Design the piston that gathers the force of four nested compression springs and passes it to a pull rod, in the balancer of a robot arm.

Measure from the face the springs press on. The springs' outside and wire diameters are 254/23, 203/19, 160/15 and 125/12 mm. At full stroke they push with 14.7, 10.4, 6.5 and 4.3 kN, 36 kN together. The smallest needs centring at this end. The can round them has a bore of 260 mm. Behind the face there are 20 mm to the end cover; ahead of it, the rod's guide comes within 37 mm at full stroke. The rod is 40 mm thick and ends in an M30×2 thread, 30 mm long.

The piston moves 205 mm, dry, with every large move of the arm, and must not touch the can. Make it for 400 balancers a year, one in each.

The piston is a disc loaded near its rim and held at its middle, so bending sets the thickness. I make it 18 mm thick, which fits the 20 mm behind the face. Taking the springs at their mean diameters, the moment round a 97 mm hub is about 5.3 kN·mm per mm. That gives 6 × 5,300/18² = 100 MPa, which S235 bears without heat treatment.

The disc is 254 mm across, as wide as the largest spring, and clears the can by 3 mm all round. The hub stands 17 mm ahead of the face. It enters the smallest spring, whose hole is 101 mm, with 2 mm to spare a side, and stops 20 mm short of the guide. It also lengthens the M30×2 thread to 35 mm, so the rod's whole 30 mm engages.

Everything is round about one axis, so it is turned from bar and threaded on the lathe, with 1 mm chamfers.

CAD program (FreeCAD, mm):

```python
"""Piston. The face the springs press on is at z = -142, and z runs ahead from it, towards the rod's guide."""

import FreeCAD as App
import Part
from FreeCAD import Vector

PISTON_FACE = -142
ROD_THREAD = 30
SPRING_PILOT = 97
PISTON_HUB = PISTON_FACE + 17
OUTER_SPRING = (254, 23, 5.75)

start = PISTON_FACE - 18
edge = 1
bore, hub, rim = ROD_THREAD / 2, SPRING_PILOT / 2, OUTER_SPRING[0] / 2

# The (radius, z) line of turned steps, with a chamfer on each free edge
profile = [
    # inside
    (bore + edge, start),
    (bore, start + edge),
    (bore, PISTON_HUB - edge),
    (bore + edge, PISTON_HUB),
    # outside
    (hub - edge, PISTON_HUB),
    (hub, PISTON_HUB - edge),
    (hub, PISTON_FACE),
    (rim - edge, PISTON_FACE),
    (rim, PISTON_FACE - edge),
    (rim, start + edge),
    (rim - edge, start),
]

points = [Vector(r, 0, z) for r, z in profile]
face = Part.Face(Part.makePolygon(points + points[:1]))

result = face.revolve(Vector(0, 0, 0), Vector(0, 0, 1), 360)
Part.show(result)
```
